A forklift's scissor arm turns about a fixed 34.93 mm shaft, and this part carries the arm's bearing, a bush of 35 x 39 x 30 mm. From the truck's middle plane outwards it must join a cross tube (76.2 mm outside, 12.7 mm wall) that ends at 152.2 mm, pass through the arm, a 25.4 mm plate with a 76.4 mm hole between 182.2 and 207.6, and end beside a track's face at 278.9, with a 1 mm shim between. The bush presses with 41 kN when the load is reached out, 250,000 times in the truck's life; welding distorts the arms by more than the bush allows, and 400 parts are needed a year.

The bush sits 68 mm outside the arm's middle, so 41 kN bends the joint with 2.8 kN m. The arm's plate alone would twist. The hub therefore runs through the arm and hands the bending to the cross tube, where it makes about 80 MPa.

It is turned from S355, which welds well, to the tube's own 76.2 mm. The inner end has an 11.2 mm bevel for a full butt weld, with a 1.5 mm land at the root. An 8 mm spigot beyond it, 0.3 mm smaller than the tube's bore in radius, centres the tube and backs the root.

The outer end stops 0.4 mm short of the shim. The 39 mm seat for the bush is 30 mm deep and gets its final cut after welding, in line with the opposite hub. Behind it the bore narrows to 36 mm, which clears the shaft and stops the bush.

The part in build123d (millimetres):

```python
"""Inner hub. z = 0 is its outer end, 277.5 mm from the truck's middle plane, and z points outwards. The bush's seat is drawn as bored after welding."""

from build123d import *

P13 = 12.7
FRAME_HALF = 290
TRACK_WALL = 11.112
HUB_D = 76.2
HUB_INBOARD = 30
INNER_TUBE_WALL = P13
HUB_SHIM = 1
INNER_ARM_X = 182.2
HUB_END = FRAME_HALF - TRACK_WALL - HUB_SHIM - 0.4


def outline(*corners):
    """A face through corners (u, v), or (u, v, radius) where one is rounded."""
    face = Face(Wire.make_polygon([c[:2] for c in corners]))
    for c in corners:
        if len(c) > 2:
            face = face.fillet_2d(c[2], [face.vertices().sort_by_distance((*c[:2], 0))[0]])
    return face if face.normal_at().Z > 0 else -face


def turn(*corners, mode=Mode.ADD):
    """Revolves a half section of (radius, z) corners about z."""
    revolve(Plane.XZ * outline(*corners), Axis.Z, mode=mode)


arm_x = INNER_ARM_X
wall = INNER_TUBE_WALL

r, length = HUB_D / 2, HUB_END - arm_x + HUB_INBOARD
bevel, spigot = wall - 1.5, r - wall - 0.3
with BuildPart() as hub:
    turn((20, 0), (r - 1, 0), (r, -1), (r, bevel - length), (r - bevel, -length), (spigot, -length), (spigot, -length - 7), (spigot - 1, -length - 8), (18, -length - 8), (18, -30), (19.5, -30), (19.5, -1))

result = hub.part
```
